Three lift arms under a cleaning robot each swing on a fixed 16 mm cross shaft. I need the common spar that turns on that shaft and carries the arm's levers.

Datum: the machine's centre plane. The frame's rails face each other at ±212 mm. A 2 mm shim lies against each. Flanged polymer bushes run on the shaft: 20 mm outside, 20 mm long, with a 25 mm flange 1.5 mm thick. Steel levers are welded on at about ±15 mm (two of the arms), ±56 mm (one) and ±197 mm (two).

An actuator loads the middle levers. The worst case is 1,100 N across the middle, or 900 N together with 50 N m of twist that leaves through both outer levers. The arms swing slowly, a few times an hour, in splash water. That makes 600 spars a year.

Stock tube is the cheapest spar: S235, 25 × 3 mm, sawn to length and powder-coated after welding.

**Length.** From ±212 mm I take off the 2 mm shim, the 1.5 mm flange and 0.5 mm of play. That gives ±208 mm, so 416 mm.

**Strength.** The bushes' middles are 396 mm apart, so 1,100 N at the centre bends with 1,100 × 396 / 4 = 109 N m. The section modulus in bending is 1,022 mm³, which gives 107 MPa against a yield of 235. Half the twist, 25 N m, adds at most 14 MPa of shear, where the ends are bored out.

**Bush seats.** Each end is bored to 20 mm over a depth of 22 mm, for the 20 mm bush. The outer levers are welded right over these seats and pull them out of round, so the seats are reamed after welding. The 19 mm bore between them clears the shaft by 1.5 mm all round. The outside equals the bushes' flanges.

The part in CadQuery (millimetres):

```python
"""Pivot tube."""

import cadquery as cq

RAIL_Y = 212
TUBE_D = 25
TUBE_WALL = 3
BUSH_FLANGE = 1.5
BUSH_SEAT = (20, 22)  # reamed H7 after welding: diameter, depth
SHIM_T = 2  # a peelable pack at each end of a shaft takes up the weldment's tolerance
SHAFT_HALF = RAIL_Y - SHIM_T
TUBE_HALF = SHAFT_HALF - BUSH_FLANGE - 0.5


def tube(d, wall, start, end):
    return (
        cq.Workplane("XY")
        .workplane(offset=start)
        .circle(d / 2)
        .circle(d / 2 - wall)
        .extrude(end - start)
    )


spar = (
    tube(TUBE_D, TUBE_WALL, -TUBE_HALF, TUBE_HALF)
    .faces(">Z")
    .workplane(origin=(0, 0, 0))
    .hole(*BUSH_SEAT)
    .faces("<Z")
    .workplane(origin=(0, 0, 0))
    .hole(*BUSH_SEAT)
)

result = spar
```
